A beam slides on steel dovetails. Each dovetail needs a clamp strip on both sides that holds the beam down and guides it. Datum: the dovetail's centreline and the beam's underside.

1. The dovetail is 140 mm wide at the top. Its sides go straight down for 6 mm, then inward at 60 degrees; it is 30 mm high and stands on a pad 110 mm wide.
2. Lengthwise it reaches from -245 to 135 mm of the beam's middle. The beam travels 20 mm each way.
3. M10 threads in the beam lie 98 mm from the centreline, at 0 and ±152 mm.
4. One strip rests against a shoulder 130.8 mm out. The other is pushed inward by two set screws, and both strips are the same piece.
5. A jammed bar pushes sideways with 200 N. A bar thrown to the rear may tip the beam lengthwise of the strips with 480 N m.
6. Coolant and grit are present. The slide is moved rarely but must have no shake.
7. 320 a year.

Cast iron is the natural partner for a steel dovetail: its graphite helps it slide when the coolant has washed the oil away. Continuous-cast bar is sound throughout and is milled in two set-ups.

The section is 28 mm high, so it stays 2 mm above the foot of the dovetail. A 60 degree flank reaches under the dovetail with 0.06 mm of play, and its lower edge ends in a 6 mm flat instead of a sharp lip. The outer face lies 130.8 mm from the centreline, flat against the shoulder or the set screws.

The strip is 360 mm long. At the end of travel 295 mm of it still bears on the dovetail. A tipping moment of 480 N m then pulls at one end with about 480 / 0.295 = 1.6 kN, which the M10 screws hold easily.

Three 12 mm holes on M10 screws give 1 mm each way for setting before they are tightened.

The part in OpenSCAD (millimetres):

```openscad
// Gib. Hangs under the beam; its wide holes let it be set. y is counted from the dovetail's middle, z from the beam's way.

$fn = 96;
eps = 0.01;

DOVETAIL_W = 140;
DOVETAIL_ANGLE = 60;
LAND = 6;
GIB_W = 70;
GIB_H = 28;
GIB_L = 360;
GIB_PLAY = 0.06;
GIB_SCREW_X = 98;
GIB_SCREWS = [-152, 0, 152];
GIB_HOLE = 12;

GIB_TOP = DOVETAIL_W / 2 + LAND / tan(DOVETAIL_ANGLE) + GIB_PLAY;
GIB_LIP = GIB_TOP - (GIB_H - LAND) / tan(DOVETAIL_ANGLE);
GIB_OUT = GIB_LIP + GIB_W;

module gib() {
    difference() {
        rotate([90, 0, 90])
            linear_extrude(height = GIB_L, center = true)
                polygon([
                    [GIB_TOP, 0],
                    [GIB_LIP, LAND - GIB_H],
                    [GIB_LIP, -GIB_H],
                    [GIB_OUT, -GIB_H],
                    [GIB_OUT, 0]
                ]);

        for (x = GIB_SCREWS)
            translate([x, GIB_SCREW_X, -GIB_H - eps])
                cylinder(d = GIB_HOLE, h = GIB_H + 2 * eps);
    }
}

gib();
```
